An oil-filled thruster motor sits in a round can. This part closes the can's tail and carries the motor, which is to be wired and run on the bench before it goes in.

The datum is the can's end face; angles are about its axis:

- Can: 63.5 mm outside; mouth bored 60 mm for 7 mm, then M58 × 1.5 to 20 mm deep.
- Stator: 53 mm bore, starting 18 mm inside. Two M4 tie rods at radius 23, at 150° and -30°, hold stator and reducer.
- Brush ring: two M3 screws at radius 19, at 90° and 270°. It must keep its angle to the stator.
- Rotor bearing: 22 mm outside, 6 mm wide, its inner face 21 mm inside.
- Cable gland M12 at radius 19, 0°; oil fitting M6 at radius 19, 180°; an M3 earth screw.
- On some units a tube of 57.15 mm bore fits on behind.
- Peak torque 6.5 N m; oil up to 1.5 bar above the sea outside.
- 48 a year, opened for service.

If one piece holds the brushes, the bearing and the tie rods, nothing has to be timed at assembly. So this is the motor's end bell as well as the can's lid. It is turned from 6061 bar, and then one jig places all the screws, which fixes the brushes' angle to the field.

From the inside out it has:

- a 3 mm pilot, 52.96 mm across, that centres the stator, with the bearing's pocket in its face;
- 10 mm of M58 × 1.5 thread, and a groove for an O-ring of 2 mm cord that seals in the 60 mm bore;
- a 6 mm flange that stops on the can;
- a 5 mm spigot, 57.0 mm across, for the tube behind.

The whole motor screws in with the cap, so it doesn't matter at what angle the thread stops. Two 4 mm holes in the outer face take a pin spanner. Tightened to 30 N m, the thread holds over four times the motor's peak torque.

The part in CadQuery (millimetres):

```python
"""Tail cap."""

from math import cos, radians, sin
import cadquery as cq

can_d = 63.5
can_thread = 58
flange = 6
spigot = 18
relief = 2.65
land = 1.35
tail_pilot = 5
port_r = 19
bell_d = 53
bell_pilot = 3
tie_r = 23
brush_angle = 60
spanner_d = 4
spanner_depth = 5
tail_spanner_r = 21
sleeve_bore = 57.15
edge = 0.6
SIDES = (1, -1)


def polar(r, angle):
    return (r * cos(radians(angle)), r * sin(radians(angle)))


def tap_holes(part, spots, d, depth, pitch):
    """Blind tapped holes, with the core drilled two pitches deeper."""
    return (
        part.pushPoints(spots).circle(d / 2).cutBlind(-depth)
        .pushPoints(spots).circle((d - pitch) / 2).cutBlind(-depth - 2 * pitch)
    )


bell_z = spigot + bell_pilot
tail_z = -tail_pilot - flange
tail_length_all = bell_z - tail_z
brush_screws, motor_earth = [polar(port_r, a) for a in (90, 270)], polar(port_r, -55)
tie_spots, tie_tap = [polar(tie_r, brush_angle + s * 90) for s in SIDES], 9

pilot_r = (sleeve_bore - 0.15) / 2
can_r = can_d / 2
thread_r = can_thread / 2
thread_relief_r = (can_thread - 2.2) / 2
bell_r = (bell_d - 0.04) / 2

# An O-ring of 2 mm cord, squeezed by a quarter.
seal_bore = can_thread + 2
land_r = (seal_bore - 0.06) / 2
groove_r = (seal_bore - 3) / 2


def make_tail_cap():
    """The motor's end bell. Two tie rods, which pass between the magnets, hold stator and reducer on its pilot, and so time the brushes to the field.
    The whole motor is wired and run on the bench, and screws into the can as one. Z is 0 on the can's end, and runs into the motor."""
    section = [
        (0, tail_z),
        # tail pilot and flange
        (pilot_r - edge, tail_z),
        (pilot_r, tail_z + edge),
        (pilot_r, -flange),
        (can_r - edge, -flange),
        (can_r, -flange + edge),
        (can_r, -edge),
        (can_r - edge, 0),
        # seal
        (land_r, 0),
        (land_r, land),
        (groove_r, land),
        (groove_r, land + relief),
        (land_r, land + relief),
        (land_r, 2 * land + relief),
        # thread
        (thread_relief_r, 2 * land + relief),
        (thread_relief_r, 2 * land + 2 * relief),
        (thread_r, 2 * land + 2 * relief),
        (thread_r, spigot - edge),
        (thread_r - edge, spigot),
        # bell pilot
        (bell_r, spigot),
        (bell_r, bell_z - edge),
        (bell_r - edge, bell_z),
        # stepped bore, 22 and 17 across
        (11 + edge, bell_z),
        (11, bell_z - edge),
        (11, bell_z - 6),
        (8.5 + edge, bell_z - 6),
        (8.5, bell_z - 6 - edge),
        (8.5, bell_z - 8),
        (0, bell_z - 8),
    ]
    part = cq.Workplane("XZ").polyline(section).close().revolve(360, (0, 0), (0, 1))

    part = part.copyWorkplane(cq.Workplane("XY", origin=(0, 0, bell_z)))
    for x, d in ((port_r, 12), (-port_r, 6)):
        part = part.pushPoints([(x, 0)]).circle(d / 2).cutBlind(-tail_length_all)
    part = tap_holes(part, [*brush_screws, motor_earth], 3, 7, 0.5)
    part = tap_holes(part, tie_spots, 4, tie_tap, 0.7)

    # Two holes in the tail face, for a pin spanner.
    return (
        part.copyWorkplane(cq.Workplane("XY", origin=(0, 0, tail_z)))
        .pushPoints([(0, s * tail_spanner_r) for s in SIDES])
        .circle(spanner_d / 2)
        .cutBlind(spanner_depth)
    )


result = make_tail_cap()
```
